A test machine carries one foot of an overhead gantry on an arm at each side of its pedestal. Please design the arm's horizontal member.

Measure outward from the face of the arm's root plate, which is 130 mm wide. An upright, 60 mm square with 5 mm walls, has its centre line 722 mm out and carries the foot 685 mm above your member's centre line. A diagonal brace, 60 mm wide, lands on top, centred 360 mm out. A strut of the same width runs up from the plate and meets the underside from about 514 mm outward.

The foot brings 1,000 N down and 200 N in any horizontal direction. The arm is used indoors and painted as one piece. We need 24 a year.

The worst moment is at the root plate: 1,000 N × 722 mm plus 200 N × 685 mm, or 859 N m. I use 60 × 60 × 5 mm square tube in S235. Its section modulus is about 18 cm³, so the stress is 48 MPa even if the strut carries nothing. The closed section also takes the twist from a crosswise push, and its width matches the upright, brace and strut, so the side walls meet.

The tube is sawn to 722 mm on the centre line. The inner end is square, to sit flat on the plate. The outer end is cut at 45°, long side down, and forms a mitred corner with the upright, so no open tube end is left to close.

Once welded, the arm is a sealed space. A 4 mm hole in the underside, 150 mm from the plate, lets hot air out during welding.

The model, in build123d:

```python
"""Outrigger beam: x runs outward from the root plate's face, y up from the centre line."""

import math
from typing import NamedTuple
from build123d import *

X = Vector(1, 0, 0)
Y = Vector(0, 1, 0)
DOWN = (Align.CENTER, Align.CENTER, Align.MAX)


def sin(a):
    return math.sin(math.radians(a))


def tan(a):
    return math.tan(math.radians(a))


class Holes(NamedTuple):
    """A pattern of like holes: their mouths, the way in, the drilled size and depth, and what follows the drill."""
    at: list
    way: Vector
    d: float
    depth: float
    through: bool = True
    tap: float = 0
    thread: float = 0
    bore: tuple = ()  # counterbore: diameter, depth
    sink: float = 0
    ream: bool = False
    pitch: float = 0  # of a fine thread


def facing(point, normal):
    return Location(Plane(origin=point, z_dir=normal))


PED_PAD = 311  # the pedestal's milled side faces, from its upright axis; RIG_ROOT and RIG_POST_X start there too, RIG_BEAM_Z and STRUT_Z at the floor
TUBE, TUBE_WALL, TUBE_R = 60, 5, 5
RIG_PLATE = (130, 290, 15)
RIG_ROOT = PED_PAD + RIG_PLATE[2]
RIG_POST_X = 1048
RIG_BEAM_Z = 349
STRUT_ANGLE = 14.5
STRUT_Z = 155
BEAM_CUT = (RIG_POST_X - RIG_ROOT, 0, -45)  # length on the centre line, mitres at start and end
SCARF_AT = (RIG_BEAM_Z - TUBE / 2 - STRUT_Z) / sin(STRUT_ANGLE)
TUBE_VENT = Holes([(150, -TUBE / 2, 0)], Y, 4, TUBE_WALL)


def outline(points, on=Plane.XY, radii=None):
    """A polygon; radii rounds the corners with those numbers."""
    with BuildSketch(on) as sketch:
        with BuildLine():
            Polyline(*points, close=True)
        make_face()
        for k, r in (radii or {}).items():
            fillet(sketch.vertices().sort_by_distance(points[k])[0], r)
    return sketch.sketch


def drill(*patterns):
    for h in patterns:
        with Locations(*[facing(p, -h.way) for p in h.at]):
            if h.depth > h.thread:
                Cylinder(h.d / 2, h.depth, align=DOWN, mode=Mode.SUBTRACT)
            if h.tap:
                Cylinder(h.tap / 2, h.thread, align=DOWN, mode=Mode.SUBTRACT)
            if h.bore:
                Cylinder(h.bore[0] / 2, h.bore[1], align=DOWN, mode=Mode.SUBTRACT)


def mitred(profile, cut, reach, on=Plane.XY):
    """A length of stock along x, sawn at both ends as seen on the plane."""
    length, start, end = cut
    with BuildPart() as bar:
        extrude(Pos(-2 * reach, 0, 0) * profile, length + 4 * reach, dir=X)
        extrude(outline([(-reach * tan(start), -reach), (length - reach * tan(end), -reach), (length + reach * tan(end), reach), (reach * tan(start), reach)], on), 2 * reach, both=True, mode=Mode.INTERSECT)
    return bar.part


cut = BEAM_CUT
scarf = False

with BuildSketch(Plane.YZ) as profile:
    RectangleRounded(TUBE, TUBE, TUBE_R)
    Rectangle(TUBE - 2 * TUBE_WALL, TUBE - 2 * TUBE_WALL, mode=Mode.SUBTRACT)
with BuildPart() as piece:
    add(mitred(profile.sketch, cut, TUBE))
    if scarf:  # only for the strut, which lies under the beam
        with Locations(Location((SCARF_AT, 0, 0), (0, 0, -STRUT_ANGLE))):
            Box(8 * TUBE, 2 * TUBE, 2 * TUBE, align=(Align.CENTER, Align.MIN, Align.CENTER), mode=Mode.SUBTRACT)
    drill(TUBE_VENT)

result = piece.part
```
